- Drives the nut gear of a 400 kg screw lift in a transport robot.
- Mates with a spur gear of module 2, 60 teeth, 20° pressure angle, 20 mm wide, at 80 mm centres.
- Sits on a reducer shaft of Ø14, 30 mm long, with a 5 mm parallel key and an M5 thread in its end. Measured from the shaft's shoulder, the gear's teeth lie from 11 to 31 mm.
- Torque 4.3 Nm at most; it turns both ways, at up to 600 rpm, in many short runs a day.
- Greased, under a hood; some lint.
- One per robot, 300 a year.

Centres of 80 mm and module 2 leave 20 teeth for the pinion, enough to avoid undercut. The tooth force is 4.3 Nm / 20 mm = 215 N, which bends a tooth with less than 20 MPa. Wear matters more than strength, because each pinion tooth meets the gear three times as often as a gear tooth does. So it is C45, turned and hobbed, with induction-hardened teeth and a ground bore.

The teeth are 22 mm wide and overlap the gear by 1 mm at each end, so small errors in height cost no contact. A plain hub, Ø26 and 10 mm long, lifts them from the shaft's shoulder to the gear. In all the pinion is 32 mm long, 2 mm more than the shaft, so a cap and screw on the end clamp the pinion and not the shaft. Each tooth is cut 0.08 mm thin for backlash.

The model, in FreeCAD:

```python
"""Lift pinion."""

import math
import FreeCAD as App
import Part
from FreeCAD import Vector

SHAFT_D = 14
KEY_W = 5
MODULE = 2
PINION_TEETH = 20
BACKLASH = 0.08
PINION_HUB = (26, 10)
PINION_W = 22


def turned(points):
    """Revolves a half section about the z axis: (diameter, z)."""
    corners = [Vector(d / 2, 0, z) for d, z in points]
    section = Part.Face(Part.makePolygon(corners + corners[:1]))
    return section.revolve(Vector(0, 0, 0), Vector(0, 0, 1), 360)


def spur(teeth):
    """The outline of an involute spur gear, with a tooth on +x."""
    pitch = MODULE * teeth / 2
    base, root, tip = pitch * math.cos(math.radians(20)), pitch - 1.25 * MODULE, pitch + MODULE

    def involute(r):
        a = math.acos(min(base / r, 1))
        return math.tan(a) - a

    def half(r):
        return (math.pi * MODULE / 2 - BACKLASH) / (2 * pitch) + involute(pitch) - involute(r)

    def at(r, angle):
        return Vector(r * math.cos(angle), r * math.sin(angle), 0)

    def spline(points):
        curve = Part.BSplineCurve()
        curve.interpolate(points)
        return curve.toShape()

    radii = [root + (tip - root) * k / 6 for k in range(7)]
    step = 2 * math.pi / teeth
    tooth = [
        spline([at(r, -half(r)) for r in radii]),
        Part.Arc(at(tip, -half(tip)), at(tip, 0), at(tip, half(tip))).toShape(),
        spline([at(r, half(r)) for r in radii[::-1]]),
        Part.Arc(at(root, half(root)), at(root, step / 2), at(root, step - half(root))).toShape(),
    ]
    edges = [edge.rotated(Vector(0, 0, 0), Vector(0, 0, 1), 360 * k / teeth)
             for k in range(teeth) for edge in tooth]
    return Part.Face(Part.Wire(edges))


def keyway(z0, z1):
    """A keyway on +x, to cut from the bore."""
    return Part.makeBox(SHAFT_D / 2 + 2.3, KEY_W, z1 - z0, Vector(0, -KEY_W / 2, z0))


hub, long = PINION_HUB
pinion = spur(PINION_TEETH).extrude(Vector(0, 0, PINION_W)).translated(Vector(0, 0, long))
pinion = pinion.fuse(turned([(0, 0), (hub - 1, 0), (hub, 0.5), (hub, long), (0, long)])).removeSplitter()
pinion = pinion.cut(turned([(0, 0), (SHAFT_D + 1, 0), (SHAFT_D, 0.5), (SHAFT_D, long + PINION_W), (0, long + PINION_W)]))
pinion = pinion.cut(keyway(0, long + PINION_W))

result = pinion.removeSplitter()
Part.show(result)
```
